A full 54 kg spray tank hangs in a drone's frame between two upright metal webs, one ahead and one behind. Keep it from knocking and chafing on them.

The gap between each web and the tank's flat end is 3 mm. The flat is 101 mm wide. Each web has lightening holes, and above and below them a plain strip at least 18 mm high across the flat's whole width; only these two strips give something to bear on. Use the lower one, which is nearer the full tank's centre of mass. The tank is lowered in from above after this part is fitted, so it must stay put by itself.

In a hard stop at half a g the tank can push with 260 N. Spray and wash water run down here. Two per machine, 400 a year.

A plain pad fills the gap. It is cut from 3 mm EPDM sheet, which stands water and most spray chemicals, and is glued to the web before the tank goes in. Sheet comes at the thickness needed, so a simple cutting die makes the whole part.

The pad is 100 mm long, so it uses the tank's flat and stays off the bevels beside it. At 14 mm high it leaves about 2 mm above and below on the 18 mm strip, for placing by hand. The 260 N push spreads over 1,400 mm², or 0.19 MPa, which the rubber and the tank's wall both take easily. Corners are rounded to 3 mm, so they don't start to peel as the tank slides down past them.

The model, in CadQuery:

```python
"""Tank buffer."""

import cadquery as cq

BUFFER_L = 100
BUFFER_H = 14
BUFFER_T = 3

result = (
    cq.Workplane("XY")
    .box(BUFFER_L, BUFFER_H, BUFFER_T, centered=(True, True, False))
    .edges("|Z")
    .fillet(3)
)
```
